- Turns both zoom cams of a stereo microscope together, driven by a plastic bevel wheel fixed to it.
- Datum: the shoulder of a fixed steel stud, z = 0. The stud is 5.95 mm across, its shoulder 10 mm, and a retaining clip sits at z = 7.1.
- Meshes with two steel gears: module 1, 30 teeth, 20 degrees, 4 mm wide, teeth thinned by 0.15 mm. Their axes pass 36.4 mm from the stud and lean 6 degrees outward. Where they mesh, their teeth reach from about z = -0.7 to 3.2.
- Bevel wheel: 12 mm bore, 3 mm thick at the bore, back face at z = 3.9. It must not slip.
- Torque: up to 0.35 N m, through 171 degrees, back and forth.
- Greased, indoors.
- 3,000 a year.

Centres of 36.4 mm with 30-tooth mates leave room for 42 teeth of module 1: (42 + 30)/2 = 36 mm, and the rest is extra backlash.

The mating axes lean, so the teeth cross at a slight angle. A face only 2.5 mm wide keeps that skew to about 0.23 mm, within the 0.3 mm of backlash from the thinned teeth. The load allows it: 0.35 N m / 21 mm = 17 N, or 8 N at each mesh, which bends a tooth at under 10 MPa.

Brass is chosen because it runs well on the steel stud and against steel gears. The blank is turned, knurled, reamed to 6 mm and hobbed. A 16 mm shoulder at z = 3.9 sets the bevel wheel's height. Above it a hub with a straight knurl, 12.3 mm across its crests, presses into the wheel's 12 mm bore and carries the torque. A plain press fit in plastic relaxes with time and can slip. The 48 crests bite up to 0.15 mm deep along 2.6 mm: 0.35 N m / 6 mm = 58 N on 19 mm² is 3 MPa, and still under 10 MPa at a third of that depth. Crests of 12.1 mm would bite only 0.05 mm, which the tolerance of a moulded bore can use up. The hub's top 0.5 mm stays plain, 11.9 mm across, to start the wheel squarely. The bore runs the full 7 mm, which steadies the gear and leaves 0.1 mm of end play under the clip.

The part in CadQuery (millimetres):

```python
"""Central gear."""

from math import acos, cos, degrees, pi, radians, sin, tan
import cadquery as cq

IDLER_TEETH = 42
GEAR_M = 1


def polar(r, angle):
    return (r * cos(radians(angle)), r * sin(radians(angle)))


def involute(module, teeth, backlash):
    """Root, base, middle and tip of one flank, as (radius, half angle of the tooth)."""
    r = module * teeth / 2
    base, root = r * cos(radians(20)), r - 1.25 * module
    roll = lambda q: tan(acos(base / q)) - acos(base / q)
    half = lambda q: degrees((pi * module / 2 - backlash) / (2 * r) + roll(r) - roll(max(q, base)))
    return [(q, half(q)) for q in (root, max(base, root + 0.1), r, r + module)]


def gear(teeth, flank):
    root, tip = flank[0][0], flank[3][0]
    s = cq.Workplane("XY").moveTo(*polar(root, -flank[0][1]))
    for k in range(teeth):
        angle = 360 * k / teeth
        up, down = ([polar(r, angle + way * a) for r, a in flank] for way in (-1, 1))
        s = (
            s.lineTo(*up[1])
            .threePointArc(up[2], up[3])
            .threePointArc(polar(tip, angle), down[3])
            .threePointArc(down[2], down[1])
            .lineTo(*down[0])
            .threePointArc(
                polar(root, angle + 180 / teeth),
                polar(root, 360 * (k + 1) / teeth - flank[0][1]),
            )
        )
    return s.close()


GEAR_LASH = 0.15
IDLER_W, IDLER_SEAT, IDLER_H = 2.5, 3.9, 7
KNURL_D, KNURL_ROOT, KNURL_TEETH, KNURL_TOP = 12.3, 11.5, 48, 6.5  # bites into the bevel wheel's 12 mm bore
LEAD_D = 11.9  # plain, to start the wheel squarely

knurl = [
    polar(d / 2, 180 * (2 * k + n) / KNURL_TEETH)
    for k in range(KNURL_TEETH)
    for n, d in enumerate((KNURL_D, KNURL_ROOT))
]

result = (
    gear(IDLER_TEETH, involute(GEAR_M, IDLER_TEETH, GEAR_LASH))
    .extrude(IDLER_W)
    .faces(">Z")
    .workplane(origin=(0, 0, 0))
    .circle(16 / 2)
    .extrude(IDLER_SEAT - IDLER_W)
    .faces(">Z")
    .workplane(origin=(0, 0, 0))
    .polyline(knurl)
    .close()
    .extrude(KNURL_TOP - IDLER_SEAT)
    .faces(">Z")
    .workplane(origin=(0, 0, 0))
    .circle(LEAD_D / 2)
    .extrude(IDLER_H - KNURL_TOP)
    .faces(">Z")
    .workplane(origin=(0, 0, 0))
    .hole(6)
)
```
